The floor of a box-shaped head that turns on a vertical neck outdoors. Datum: the neck's axis and top face; x forward, y left, z up, in mm.

- Neck: flange 106 across, spigot 51.95 × 3 high, six M5 threads on radius 35 from 30°, cable bore 16. Through the bore a cable liner 14 across, which doesn't turn with the head, rises to z 42.
- Side walls stand at z 12. M4 threads at x −93.5, −25.5, 42.5 and y −107, 75. Their lips hang down to z 7, with 192 between them (y −112 to 80).
- End covers at x −119.5 and 68.5.
- Crossbars on z 12: M4 at x −114.5, 63.5 and y −84, −16, 52.
- Equipment on z 12, M3: x −104, −48 with y −87, −16, 55; x −29.5, 49.5 with y −72; (45, 0); (−31.8, −31.8). Cable clip, M4: (−18, 59.5).
- Load: 12 kg and 10 N m of tipping.
- 30 a year.

The walls want a thin ledge to stand on, while the neck and the equipment want depth for screws. So I mill one 6061-T6 plate to two levels: a 5 mm rim, 188 × 191.8 mm, and a 12 mm middle, 166 × 168 mm. The rim leaves 0.1 mm to each wall's lip.

Strength is no concern. 10 N m over the six neck screws adds at most 2 × 10/(6 × 0.035) = 95 N to one of them. The 12 mm is for features: neck screw heads sink 5.5 mm to stay clear of the equipment, and the clip's M4 hole goes 10 mm deep without piercing the underside, where rain could enter.

A 52 mm recess, 3.5 mm deep, centres the floor on the spigot and lets the flange face seat first. The central hole is 20 mm, wider than the neck's bore, and clears the liner by 3 mm all round, so cables don't meet its edge. Powder coat protects the outside, but the recess, the neck's seat round it and the rim's edges are masked: a coat of 0.06 to 0.1 mm would use up the spigot's 0.05 mm of play and most of the gap at the lips.

The model, in CadQuery:

```python
"""Head floor. The neck's flange face, z 0 in the brief, is at z 367 here."""

import math
import cadquery as cq

PITCH = {2: 0.4, 2.5: 0.45, 3: 0.5, 4: 0.7, 5: 0.8}
CLEAR = {2: 2.4, 2.5: 2.9, 3: 3.4, 4: 4.5, 5: 5.5}
SINK = {3: 6.2, 4: 8, 5: 9.5}  # counterbores
CABLE_BORE = 16
NECK_PILOT_R = 26
HEAD_BOLT_R = 35
DRIVER_PITCH = 79
EL_DRIVER_AT = (10, -72)
HEAD_X0 = -119.5
HEAD_X1 = 68.5
HEAD_Y0 = -114
HEAD_Y1 = 82
HEAD_Z0 = 374
HEAD_L = HEAD_X1 - HEAD_X0
HEAD_W = HEAD_Y1 - HEAD_Y0
HEAD_X, HEAD_Y = (HEAD_X0 + HEAD_X1) / 2, (HEAD_Y0 + HEAD_Y1) / 2
WALL_T = 12
LIP = 2
RIM_T = 5
SILL = 10
LAND = 14
FLOOR_Z0, FLOOR_Z1 = 367, HEAD_Z0 + RIM_T
INNER_W = HEAD_W - 2 * LIP - 0.2
WALL_BOLT_IN = (WALL_T + LIP) / 2
FLOOR_PITCH = 68
RIM_BOLTS = [(k * FLOOR_PITCH, s * (HEAD_W / 2 - WALL_BOLT_IN)) for s in (-1, 1) for k in (-1, 0, 1)]
SILL_BOLTS = [(s * (HEAD_L - SILL) / 2, k * FLOOR_PITCH) for s in (-1, 1) for k in (-1, 0, 1)]
CONTROLLER_AT = (-76, -16)
CONTROLLER_BOLTS = [(x, y) for x in (-28, 28) for y in (-71, 0, 71)]
CUP_EARS = (0, 225)
CUP_BOLT_R = 45
CLIP_AT = (-18, 48)
CLIP_BOLT = 11.5


def polar(r, angle):
    return r * math.cos(math.radians(angle)), r * math.sin(math.radians(angle))


def circle_of(r, count, start=0):
    return [polar(r, start + 360 * k / count) for k in range(count)]


def at(origin, points):
    """Points moved to an origin."""
    return [(origin[0] + x, origin[1] + y) for x, y in points]


def tap(part, points, m, depth):
    """A blind thread, drilled two pitches deeper."""
    return part.pushPoints(points).cboreHole(m - PITCH[m], m, depth, depth + 2 * PITCH[m])


DRIVER_BOLTS = ((-DRIVER_PITCH / 2, 0), (DRIVER_PITCH / 2, 0))
HEAD_BOLTS = circle_of(HEAD_BOLT_R, 6, 30)
CUP_BOLTS = [polar(CUP_BOLT_R, a) for a in CUP_EARS]

middle = (HEAD_X, HEAD_Y)
rim = cq.Workplane("XY", origin=(*middle, HEAD_Z0)).box(HEAD_L, INNER_W, RIM_T, centered=(True, True, False))
plug = (
    cq.Workplane("XY", origin=(*middle, FLOOR_Z0))
    .rect(HEAD_L - 2 * SILL - 2, HEAD_W - 2 * LAND)
    .extrude(HEAD_Z0 - FLOOR_Z0)
    .edges("|Z")
    .fillet(3)
)
neck_pilot = cq.Workplane("XY", origin=(0, 0, FLOOR_Z0)).circle(NECK_PILOT_R).extrude(3.5)

floor = (
    rim.union(plug)
    .cut(neck_pilot)
    .copyWorkplane(cq.Workplane("XY", origin=(0, 0, FLOOR_Z1)))
    .pushPoints([(0, 0)])
    .hole(CABLE_BORE + 4)
    .pushPoints(HEAD_BOLTS)
    .cboreHole(CLEAR[5], SINK[5], 5.5)
    .pushPoints(at(middle, RIM_BOLTS + SILL_BOLTS))
    .hole(CLEAR[4])
)
floor = tap(floor, at(EL_DRIVER_AT, DRIVER_BOLTS), 3, 7)
floor = tap(floor, at(CONTROLLER_AT, CONTROLLER_BOLTS), 3, 7)
floor = tap(floor, CUP_BOLTS, 3, 7)
floor = tap(floor, at(CLIP_AT, [(0, CLIP_BOLT)]), 4, 8.6)

result = floor
```
